This is the turning shell of a hub motor in a robot's drive wheel: it carries the tyre outside and the magnets inside. Measure everything outward from its open mouth.

The magnet ring, 110 outside and 22 long, is bonded in from 5 to 27. The still stator inside it leaves an air gap of only 0.5, and its windings reach to 29. A 6002 bearing (15 × 32 × 9) on the fixed axle starts at 31, and the axle ends at 40. A cover 124 across closes the mouth with a 109.96 spigot, 2 long, and six M3 screws on a 117 circle. The tyre is bonded on a seat 124 across and 34 wide. Nothing may stand out beyond 48.

The wheel carries 200 N and up to 12 N m. It runs on wet, disinfected floors, so water must stay out. Quantity: 400 a year.

An air gap of 0.5 leaves little for run-out, so the part is turned from 6061-T6 with rim, magnet seat and bearing seat cut in one chucking. The boss follows from the other side, and the drum is anodised with its fits masked.

The magnet seat is 110.04 across, and its first 5 mm also centre the cover's spigot. A shoulder 104 across stops the ring at 27. The bond is hardly loaded: 12 N m at a radius of 55, over 7,600 mm², is 0.03 MPa.

The rim is 7 thick, so the M3 threads on the 117 circle have 2 mm of metal on either side. A 3 mm web clears the windings by 2.

The bearing sits in a 44 mm boss, in a seat of 31.98 that grips the turning outer ring. Behind it a recess 25 across and 1 deep keeps the wall off the still inner ring and the axle. The end is closed, 3 thick, and finishes at 44, so no seal is needed on that side.

The cover meets the mouth without groove or gasket, and between bare faces water would creep in between the screws, which stand 58.5 apart. So the 6.5 mm wide joint face gets an unbroken film of neutral-cure silicone, also round the screw holes, before the cover goes on. The film is renewed whenever the cover has been off.

The part in CadQuery (millimetres):

```python
"""Hub drum. Its mouth, at z = 0, is sealed to the cover with neutral-cure silicone."""

import cadquery as cq

PITCH = {3: 0.5, 4: 0.7, 5: 0.8, 6: 1, 8: 1.25}
DRUM_D, DRUM_L, DRUM_WALL, HUB_BOSS_D = 124, 34, 3, 44
ROTOR_D = 110
ROTOR_Z = 5
ROTOR_L = 22
HUB_SCREWS, HUB_PCD = 6, 117
OUTER_BEARING = (15, 32, 9)
OUTER_HOUSING = OUTER_BEARING[1] - 0.02
OUTER_SEAT = DRUM_L - DRUM_WALL


def turned(profile):
    """A profile of (radius, z) corners revolved about z."""
    return cq.Workplane("XZ").polyline(profile).close().revolve(360, (0, 0, 0), (0, 1, 0))


def tap_depths(m):
    """Depths of a blind thread and of its core hole."""
    return 2.5 * m, 2.5 * m + 3 * PITCH[m]


def tapped_hole(m):
    """The room of a blind tapped hole that goes up from z = 0."""
    thread, core = tap_depths(m)
    r = round(m - PITCH[m] + 0.01, 1) / 2
    return turned([(0, 0), (m / 2, 0), (m / 2, thread), (r, thread), (r, core), (0, core + 0.6 * r)])


def boss_edge(z):
    """Picks the circular edge of the hub boss at height z."""
    return lambda e: (
        e.geomType() == "CIRCLE"
        and abs(e.radius() - HUB_BOSS_D / 2) < 1e-3
        and abs(e.Center().z - z) < 1e-3
    )


AXLE_TIP = OUTER_SEAT + OUTER_BEARING[2]
DRUM_END = AXLE_TIP + 4
DRUM_OUT = [(DRUM_D / 2, 0), (DRUM_D / 2, DRUM_L - 0.5), (DRUM_D / 2 - 0.5, DRUM_L), (HUB_BOSS_D / 2, DRUM_L), (HUB_BOSS_D / 2, DRUM_END), (0, DRUM_END)]
DRUM_IN = [(ROTOR_D / 2 + 0.52, 0), (ROTOR_D / 2 + 0.02, 0.5), (ROTOR_D / 2 + 0.02, ROTOR_Z + ROTOR_L), (ROTOR_D / 2 - 3, ROTOR_Z + ROTOR_L), (ROTOR_D / 2 - 3, OUTER_SEAT),
           (OUTER_HOUSING / 2 + 0.5, OUTER_SEAT), (OUTER_HOUSING / 2, OUTER_SEAT + 0.5), (OUTER_HOUSING / 2, AXLE_TIP), (12.5, AXLE_TIP), (12.5, AXLE_TIP + 1)]

drum = turned([*DRUM_OUT, (0, AXLE_TIP + 1), *DRUM_IN[::-1]])
drum = drum.edges().filter(boss_edge(DRUM_L)).fillet(2)
drum = drum.edges().filter(boss_edge(DRUM_END)).fillet(3)

screw_hole = tapped_hole(3).val()
screw_holes = (
    cq.Workplane("XY")
    .polarArray(HUB_PCD / 2, 0, 360, HUB_SCREWS)
    .eachpoint(lambda loc: screw_hole.moved(loc))
)

result = drum.cut(screw_holes)
```
